A lid is needed for the gear case of the right drive wheel. It also holds the outer ends of the axle and of two gear pins.

All positions are from the axle, on the case's open rim. The rim's outside has a radius of 20.7 mm round the axle and 13.9 mm round the motor's centre, 52.3 ahead and 3 up, joined by straight lines; its wall is 1.7 mm. Screw holes of 1.85 mm are at 32 ahead and 19.6 up, 30 ahead and 16.8 down, and 21.5 behind and 7 up. The 2 mm pins are 22.4 and 37.4 mm toward the motor and stand 1.3 mm above the rim. Their gears end 0.6 and 6 mm below it. The axle's end is 8 mm thick and reaches 1.8 mm above the rim. Its wheel, 36.3 mm across, ends 0.8 mm below.

The axle turns at 82 rpm and presses with up to 50 N. Only 4.2 mm are free above the rim, and between 40 and 44 mm ahead this narrows to 2.5 mm, which is all there is over the motor's end. Yearly: 300,000.

Since the axle runs directly in this lid, I mould it in PA6, which makes a fair plain bearing with grease. The hole is 8.15 mm, and a raised ring lengthens it to 2.4 mm. At 50 N the pressure is 50 / (8 x 2.4) = 2.6 MPa, at a sliding speed of only 34 mm/s.

The plate is 1.8 mm thick, which leaves 2.4 mm for the screw heads, and 0.7 mm over the motor's end, where there are no screws. It follows the rim and has three ears with 2.5 mm holes.

Two blind seats hold the gear pins, closed by about 0.4 mm of skin so that no pin can walk out. Bosses round them reach down to 0.2 mm above each gear and keep it in its plane.

A lip 1.5 mm deep locates the lid in the case, but only round the motor's end. Near the axle the big wheel comes within 1 mm of the wall and almost up to the rim, and would strike it. There the pins do the locating.

The model, in build123d:

```python
"""Right arm cover. The origin is on the axle, 15.2 below the case's rim; +x points ahead, +y up and +z out of the case.
The left cover is drawn first, with +x behind, and then mirrored."""

from functools import cache
from math import acos, atan2, cos, degrees, hypot, radians, sin
from build123d import *

DRAFT = 0.5
SMALL_CLEAR = 2.5
SMALL_BOSS = 5
PINION, FINE_WHEEL = (0.5, 12, 0.3), (0.5, 48, -0.3)
COARSE_PINION, AXLE_WHEEL = (0.8, 12, 0.3), (0.8, 44, -0.3)
CASE_WALL = 1.9
CASE_FLOOR = 1.8
PIN_SEAT = 2.08
PIN_FLOOR = 0.5  # a gear's pin is shut in between two blind seats
FIRST_Z = 2.6
SECOND_Z = 6
FIRST_H = 6.6
SECOND_H = 8.6
ARM_DEPTH = 15.2
ARM_LINE = 176.7
ARM_LUGS = [(-32, 19.6), (-30, -16.8), (21.5, 7)]


def polar(r, angle, origin=(0, 0)):
    return origin[0] + r * cos(radians(angle)), origin[1] + r * sin(radians(angle))


def filled(edges):
    face = Face(Wire(edges))
    return Sketch([face if face.normal_at().Z > 0 else -face])


def discs(d, points=((0, 0),)):
    return Sketch([Face(Wire.make_circle(d / 2, Plane((p[0], p[1], 0)))) for p in points])


def belt(circles, grow=0):
    """The outline of a belt round circles (x, y, r), which are listed anticlockwise."""
    circles, edges = [(x, y, r + grow) for x, y, r in circles], []
    normals = [degrees(atan2(b[1] - a[1], b[0] - a[0]) - acos((a[2] - b[2]) / hypot(b[0] - a[0], b[1] - a[1]))) for a, b in zip(circles, [*circles[1:], circles[0]])]
    for k, (circle, following) in enumerate(zip(circles, [*circles[1:], circles[0]])):
        start, sweep = normals[k - 1], (normals[k] - normals[k - 1]) % 360
        edges.append(Edge.make_three_point_arc(*(polar(circle[2], start + sweep * f, circle) for f in (0, 0.5, 1))))
        edges.append(Edge.make_line(polar(circle[2], normals[k], circle), polar(following[2], normals[k], following)))
    return filled(edges)


def prism(sketch, start, end, draft=DRAFT, on=Plane.XY):
    """The sketch drawn from one level of its plane to another; its walls lean in by the draft on the way."""
    plane, way, solids = on.offset(start), on.z_dir * (1 if end > start else -1), []
    for face in sketch.faces():
        solid = Solid.extrude(plane.from_local_coords(face), way * abs(end - start))
        walls = [f for f in solid.faces() if abs(f.normal_at().dot(way)) < 0.01]
        solids.append(solid.draft(walls, Plane(plane.origin, z_dir=way), draft) if draft else solid)
    return Part(solids)


def pad(sketch, start, end, draft=DRAFT, on=Plane.XY):
    add(prism(sketch, start, end, draft, on))


def pocket(sketch, mouth, floor, draft=DRAFT, on=Plane.XY):
    add(prism(sketch, mouth, floor, draft, on), mode=Mode.SUBTRACT)


def holes(d, points, start, end, on=Plane.XY):
    pocket(discs(d, points), start, end, 0, on)


def pitch_r(gear):
    return gear[0] * gear[1] / 2


def tip_r(gear):
    return pitch_r(gear) + gear[0] * (1 + gear[2])


def train(stages, directions):
    """(x, y, turn) of each shaft from the output to the motor; stages are (wheel, the pinion that drives it), each pair in mesh."""
    shafts = [(0, 0, 0)]
    for (wheel, pinion), way in zip(stages, directions):
        turn = way + 180 + 180 / pinion[1] - (shafts[-1][2] - way) * wheel[1] / pinion[1]
        shafts.append((*polar(pitch_r(wheel) + pitch_r(pinion), way, shafts[-1]), turn % 360))
    return shafts


WHEEL_STAGES = [(AXLE_WHEEL, COARSE_PINION), (FINE_WHEEL, PINION), (FINE_WHEEL, PINION)]  # 58.7 : 1
WHEEL_TRAINS = {1: train(WHEEL_STAGES, [ARM_LINE] * 3), -1: train(WHEEL_STAGES, [180 - ARM_LINE] * 3)}


def gear_cover(rooms, lugs, depth, shafts, tops):
    """The lid of a gearbox. Its pins and the motor's side of the lip locate it; tops: where each gear ends."""
    pad(belt(rooms, CASE_WALL - 0.1) + discs(SMALL_BOSS + 0.1, lugs), depth, depth + CASE_FLOOR, 0)
    pad((belt(rooms, -0.1) - belt(rooms, -1.3)) & discs(26, shafts[-1:]), depth, depth - 1.5, 0)
    for shaft, top in zip(shafts[-2:0:-1], tops):
        pad(discs(4.6, [shaft]), depth, top + 0.2, 1)
    holes(PIN_SEAT, shafts[1:-1], 0, depth + CASE_FLOOR - PIN_FLOOR + 0.08)
    holes(SMALL_CLEAR, lugs, depth, depth + CASE_FLOOR)


ARM_ROOMS = [(0, 0, tip_r(AXLE_WHEEL) + 0.8), (*WHEEL_TRAINS[1][-1][:2], 12.2)]


@cache
def make_left_arm_cover():
    with BuildPart() as part:
        gear_cover(ARM_ROOMS, ARM_LUGS, ARM_DEPTH, WHEEL_TRAINS[1], (FIRST_Z + FIRST_H, SECOND_Z + SECOND_H))
        pad(discs(12), ARM_DEPTH, ARM_DEPTH - 0.6, 0)
        holes(8.15, [(0, 0)], 0, ARM_DEPTH + CASE_FLOOR)
    return part.part


def mirrored(piece):
    with BuildPart() as part:
        add(piece)
        mirror(about=Plane.YZ, mode=Mode.REPLACE)
    return part.part


@cache
def make_right_arm_cover():
    return mirrored(make_left_arm_cover())


result = make_right_arm_cover()
```
